A robot's sheet-steel hood has a sloping front, and each side of it needs something behind to screw to. 400 a year.

The only support nearby is the upright corner of the cabinet, 1.2 mm sheet steel. The inner faces of slope and corner would meet along a slanting line, which is your datum; their directions differ by 52 degrees. The M4 screw goes through the slope 12.6 mm from that line. The corner's top edge crosses 24 mm below the line, nearly parallel to it, and the sheet continues below that.

Somebody leaning on the screen presses each side inward with 50 N. The same shape should serve left and right. It lives behind the hood, where some fog condenses, and nobody can reach behind it with a spanner.

Nobody can hold a nut here, so the thread must be in the piece itself. A strip of 2 mm DC01, tapped M4, gives nearly three turns, enough for a light cover screw.

One 52 degree bend lays the upper leaf under the slope and the lower one against the corner. The bend is square to the strip, so the same tab fits left and right. The upper leaf runs 9 mm past the screw. The lower leaf is 55 mm long: 24 mm bridge the gap to the corner's edge, and 31 mm overlap the sheet for spot welds.

The strip is 20 mm wide. When 50 N press on the screw, the lever to the corner's edge is 27 mm, so 1.4 N m bends a section of 13.3 mm3 with about 100 MPa. That stays below DC01's yield. The tab is powder coated together with the panel, after welding, with a plug in the thread: powder on its flanks would keep the screw out. That leaves the thread bare, so it is greased before the screw goes in, or the fog would rust it.

CAD program (build123d, mm):

```python
"""Hood tab. Welded inside the front panel's corner, and bent over under the hood's slope.
The origin is the middle of the screw hole on the slope's underside, 12.6 from the line where slope and corner would meet;
z points out through the slope, and y away from that line."""

import math
from build123d import *

WIDTH, CORNER = 420, 80
DEPTH = 470
SKIN = 1.2
PLATE = 2
HOOD_CREASE_Z = 828
HOOD_SLOPE = 30
HOOD_OUT = 2.2
HOOD_SCREWS = [(x, 80) for x in (-153, 153)]  # on the slope, from its crease
SONAR_ZS = (796, 703)
SIDE_X, REAR_Y = WIDTH / 2, DEPTH / 2
UP = (0, 0, 1)
RIGHT = (1, 0, 0)


def seat(point, way=UP, across=None):
    """A place whose z points the given way."""
    return Location(Plane(origin=point, z_dir=way, x_dir=across or ((0, 0, 1) if abs(way[2]) < 0.5 else (1, 0, 0))))


def holes(places, d, depth=5):
    with Locations(*places):
        Hole(d / 2, depth)


def folded(faces, t, gap=0.15):
    """Sheet metal behind the given faces. The first is the base, anticlockwise seen from outside; each other face is bent
    from the first one that it meets, with an inside radius of one thickness, and its other shared edges are open seams."""
    faces = [[Vector(p) for p in face] for face in faces]
    sides = lambda face: list(zip(face, face[1:] + face[:1]))
    same = lambda e, f: (e[0] - f[0]).length + (e[1] - f[1]).length < 1e-4
    parent = {}
    for i in range(1, len(faces)):
        parent[i], flipped = next((j, same(e, f)) for j in range(i) for e in sides(faces[i]) for f in sides(faces[j]) if same(e, f) or same(e, f[::-1]))
        if flipped:
            faces[i].reverse()
    normals = [sum((a.cross(b) for a, b in sides(face)), Vector()).normalized() for face in faces]
    solids, roots = [], {}
    for i, face in enumerate(faces):
        n, lines = normals[i], []
        for a, b in sides(face):
            along, back = (b - a).normalized(), 0
            j = next((j for j, other in enumerate(faces) if any(same((b, a), f) for f in sides(other))), None)
            bend = j is not None and (parent.get(i) == j or parent.get(j) == i)
            if j is not None:
                half, convex = math.tan(math.radians(n.get_angle(normals[j])) / 2), n.cross(normals[j]).dot(along) > 0
                back = t * half * (convex + bend) + (0 if bend else gap)
            lines.append((a + n.cross(along) * back, along, j if bend else None))
        corners = [p + u * ((q - p).cross(v).dot(n) / u.cross(v).dot(n)) for (p, u, _), (q, v, _) in zip(lines[-1:] + lines, lines)]
        solids.append(Solid.extrude(Face(Wire.make_polygon(corners)), -n * t))
        roots.update({(i, line[2]): edge for line, edge in zip(lines, sides(corners)) if line[2] is not None})
    for i, j in parent.items():
        (a, b), n, turn = roots[j, i], normals[j], normals[j].cross(normals[i]).normalized()
        along = (b - a).normalized()
        start, end = sorted((p - a).dot(along) for p in roots[i, j])
        start, end = start if start > 1e-4 else 0, end if end < (b - a).length - 1e-4 else (b - a).length
        a, b = a + along * start, a + along * end
        centre = a - n * 2 * t if turn.dot(along) > 0 else a + n * t
        solids.append(Solid.revolve(Face(Wire.make_polygon([a, b, b - n * t, a - n * t])), n.get_angle(normals[i]), Axis(centre, turn)))
    return solids[0].fuse(*solids[1:]).clean()


SLOPE = Plane(origin=(0, -REAR_Y - HOOD_OUT, HOOD_CREASE_Z), x_dir=RIGHT, z_dir=(0, -math.cos(math.radians(HOOD_SLOPE)), math.sin(math.radians(HOOD_SLOPE))))
SONARS = [seat((s * (SIDE_X - CORNER / 2), CORNER / 2 - REAR_Y, z), (s, -1, 0)) for z in SONAR_ZS for s in (-1, 1)]
HOOD_SEATS = [SLOPE.location * Pos(at) for at in HOOD_SCREWS]


def hood_tab_seat(s):
    """Under a screw of the hood; x runs along the crease between its slope and the corner of the cabinet."""
    return seat((HOOD_SEATS[s > 0] * Pos(0, 0, -SKIN)).position, SLOPE.z_dir, SLOPE.z_dir.cross(Vector(s, -1, 0)))


corner = Plane(hood_tab_seat(1).inverse() * SONARS[1] * Pos(0, 0, -SKIN))
knee = corner.origin.dot(corner.z_dir) / corner.z_dir.Y
foot = Vector(0, knee, 0) + Vector(RIGHT).cross(corner.z_dir) * 55
path = [(9, 0), (knee, 0), (foot.Y, foot.Z)]
with BuildPart() as tab:
    add(folded([[(-10, *b), (10, *b), (10, *a), (-10, *a)] for a, b in zip(path, path[1:])], PLATE))
    holes([seat((0, 0, 0))], 4)

result = tab.part
```
